- Job: close the inboard side of a robot vacuum's wheel gear case, which is also the swinging suspension arm. Fine dust outside, grease inside.
- Datum: wheel axle on the joint face; first number rearward, second up, in mm.
- Output shaft: 685 bearing (5 x 11 x 5) at (0, 0), from 0.3 inside the joint to 4.7 outside; up to 26 N.
- Idler pins, 2 mm, 18 ± 0.5 long, fixed in blind holes in the case and ending 1.5 ± 0.5 outside the joint: (−39.7, −7.5) and (−24.3, 3.4).
- Motor pinion: (−48, 5), its end 6.5 inside the joint; it must not creep off.
- Arm pivot: 4 mm pin at (−64, −11).
- Case bosses for 2.2 screws: (18.7, ±15.7) and (−56.9, 17.7).
- Suspension spring, 0.9 wire: hooks on at (−61.2, 32.5) and pulls rearward with 19 N.
- The arm must stop after dropping 24°, on a chassis floor whose top is 16.5 below the raised axle; 13 N. Beside the arm this floor begins 2.2 outside the joint, and only from 16 ahead of the axle forward.
- Raised, the arm stops with the cover's rim against a rib of the wheel housing, 23.1 above the axle, from 1 outside the joint to 2 inside; up to 8 N at rest.
- Room outside the joint: 6.3.
- 100,000 a year.

Four jobs meet in this cover: bearing seat, spring anchor, drop stop and upper stop. I mould it in 30% glass-filled nylon, which keeps the shaft centres true and carries the spring's steady pull. The plate is 2 mm thick.

The bearing sits in a round boss that ends 5.9 mm outside the joint, within the 6.3 available. Eight crush ribs grip its outer ring, so the moulded bore needn't be exact. The boss is open at its end, 8.8 mm wide, so the bearing itself must keep the dust out and the grease in: buy it with rubber seals (685-2RS), because metal shields leave a gap. The idler pins enter 2.04 mm holes, a sliding fit, because the case already holds them. Both holes run right through the plate. Holes that ended just where an 18 mm pin does would be too shallow for one that is 0.5 mm longer, and it would hold the cover off the case by that much; here it ends flush with the plate's outside. A dab of grease on each pin closes the 0.02 mm round it to dust.

A 3 mm stud reaches in to 0.5 mm from the motor pinion, so the pinion can't work off its shaft. An ear above the motor has a 2.4 mm hole for the spring's hook.

The stop is a hollow peg, 6 mm thick and 3.9 mm long. When the arm has turned 24 degrees, it lands on the chassis's floor. The upper stop is the plate's own rim above the axle, which meets the housing's rib.

The part in FreeCAD (millimetres):

```python
"""Right gear cover, drawn as the left one and mirrored. The origin is the robot's, on the floor: x points to the robot's left, y rearward, z up.
The wheel axle is at y = -24, z = 33, and the finished piece's joint face at x = -91.5."""

import FreeCAD as App
import Part
from FreeCAD import Vector
from math import acos, atan2, copysign, cos, degrees, dist, radians, sin, tan

DRAFT = 1
RIB_DRAFT = 0.6
SMALL_BOSS_D = 4.8
SMALL_CLEAR_D = 2.5
CRUSH, SEAT_PLAY = 0.01, 0.1  # the ribs of a bearing's seat are tight by this share of its diameter; the wall between them stays clear
FLOOR_TOP = 16.5
AXLE, PIVOT, WHEEL_MOTOR, WHEEL_DROP = (-24, 33), (-88, 22), (-72, 38), 24
STAGES = [(0.5, 12, 48), (0.6, 13, 50), (0.7, 14, 56)]  # module, pinion, wheel: 61.5 to 1
IDLER_ANGLE = 172
COVER_X = 89.5
CASE_X = 91.5
OUTER_LAYER = (97.7, 104.5)
PIVOT_PIN_X = 85.2
SPRING_Z = 65.5
SPRING_Y = (-84, -2)


def polar(r, angle, about=(0, 0)):
    return about[0] + r * cos(radians(angle)), about[1] + r * sin(radians(angle))


def bearing_of(a, b):
    return degrees(atan2(b[1] - a[1], b[0] - a[0]))


def swung(point, angle, about=PIVOT):
    return polar(dist(about, point), bearing_of(about, point) + angle, about)


def lean(height, draft=DRAFT):
    return height * tan(radians(draft))


CENTRES = [module * (small + large) / 2 for module, small, large in STAGES]
GEAR_2 = polar(CENTRES[2], IDLER_ANGLE, AXLE)
SPAN = dist(WHEEL_MOTOR, GEAR_2)
GEAR_1 = polar(CENTRES[0], bearing_of(WHEEL_MOTOR, GEAR_2) - degrees(acos((CENTRES[0] ** 2 + SPAN ** 2 - CENTRES[1] ** 2) / (2 * CENTRES[0] * SPAN))), WHEEL_MOTOR)
GEAR_ROOM = [(*AXLE, 21.3), (*GEAR_2, 16.5), (*WHEEL_MOTOR, 12.4), (*GEAR_1, 13.5)]
CASE_SCREWS = [polar(24.4, 40, AXLE), polar(24.4, -40, AXLE), polar(15.5, 125, WHEEL_MOTOR)]
DROP_PEG = swung((-52, FLOOR_TOP + 3), WHEEL_DROP)


def discs(d, start, end, *centres):
    """Cylinders along x, from one level to another, at centres (y, z)."""
    return [Part.makeCylinder(d / 2, end - start, Vector(start, *c), Vector(1, 0, 0)) for c in centres]


def drafted(d, start, end, centre, draft=DRAFT):
    """A round boss or hole from one level to another; it narrows by the draft on the way."""
    height = abs(end - start)
    way = Vector(copysign(1, end - start), 0, 0)
    return Part.makeCone(d / 2, d / 2 - lean(height, draft), height, Vector(start, *centre), way)


def banded(*circles, grow=0):
    """A plate in the outline of a band round circles (y, z, r), given anticlockwise."""
    circles = [(y, z, r + grow) for y, z, r in circles]
    pairs = list(zip(circles, circles[1:] + circles[:1]))
    ways = [bearing_of(a, b) - degrees(acos((a[2] - b[2]) / dist(a[:2], b[:2]))) for a, b in pairs]
    edges = []
    for (a, b), way, before in zip(pairs, ways, ways[-1:] + ways):
        sweep = (way - before) % 360
        first, middle, last = [Vector(COVER_X, *polar(a[2], angle, a)) for angle in (before, before + sweep / 2, way)]
        edges.append(Part.Arc(first, middle, last).toShape())
        edges.append(Part.LineSegment(last, Vector(COVER_X, *polar(b[2], way, b))).toShape())
    return Part.Face(Part.Wire(edges)).extrude(Vector(CASE_X - COVER_X, 0, 0))


def bearing_seat(d, shoulder, mouth, floor, end, at):
    """Eight crush ribs with a lead-in grip the outer ring, which stands on a shoulder with the given bore."""
    r, depth, axis = d / 2, mouth - floor, Vector(1, 0, 0)
    base = Vector(floor, *at)
    room = Part.makeCone(r + SEAT_PLAY, r + SEAT_PLAY + lean(depth), depth, base, axis)
    ring = Part.makeCylinder(r - r * CRUSH, depth, base, axis)
    lead_in = Part.makeCone(r - r * CRUSH, r + 0.3, 0.8, Vector(mouth - 0.8, *at), axis)
    # each bar across the seat makes two opposite ribs
    bar = Part.makeBox(depth, 2 * (r + 0.8), 1, base - Vector(0, r + 0.8, 0.5))
    ribs = [bar.rotated(base, axis, 45 * k).cut([ring, lead_in]) for k in range(4)]
    return [room.cut(ribs), *discs(shoulder, end, floor, at)]


def arm_plan():
    return [
        banded(*GEAR_ROOM, grow=1.8),
        banded((*PIVOT, 4.5), (*GEAR_1, 9), (*WHEEL_MOTOR, 9)),
        *discs(SMALL_BOSS_D + 0.4, COVER_X, CASE_X, *CASE_SCREWS),
    ]


SPRING_EYE = (SPRING_Y[0] - 1.2, SPRING_Z)


def make_gear_cover_left():
    seat = CASE_X + 0.3
    plate, *others = arm_plan()
    cover = plate.multiFuse([
        *others,
        banded((*SPRING_EYE, 3.4), (WHEEL_MOTOR[0] - 7, WHEEL_MOTOR[1] + 4, 6.5)),
        drafted(14.6, COVER_X, seat - 6.2, AXLE),
        drafted(6, COVER_X, PIVOT_PIN_X + 0.4, DROP_PEG, RIB_DRAFT),
        *discs(5, CASE_X, seat + 0.1, GEAR_1, GEAR_2),
        *discs(14, CASE_X, seat + 0.1, AXLE),
        drafted(3, CASE_X, OUTER_LAYER[0] - 0.2, WHEEL_MOTOR),  # keeps the pinion on its shaft
    ]).removeSplitter()
    return cover.cut([
        drafted(2.6, PIVOT_PIN_X + 0.4, COVER_X, DROP_PEG, RIB_DRAFT),
        *bearing_seat(11, 8.8, seat + 0.1, seat - 5, seat - 6.2, AXLE),  # 685-2RS, whose seals close the open boss
        *discs(2.04, COVER_X, seat + 0.1, GEAR_1, GEAR_2),  # right through, so that the longest pin doesn't hold the cover off
        *discs(SMALL_CLEAR_D, COVER_X, seat + 0.1, *CASE_SCREWS),
        *discs(4.25, COVER_X, seat + 0.1, PIVOT),
        *discs(2.4, COVER_X, seat + 0.1, SPRING_EYE),
    ]).removeSplitter()


piece = make_gear_cover_left()

result = piece.mirror(Vector(0, 0, 0), Vector(1, 0, 0))
Part.show(result)
```
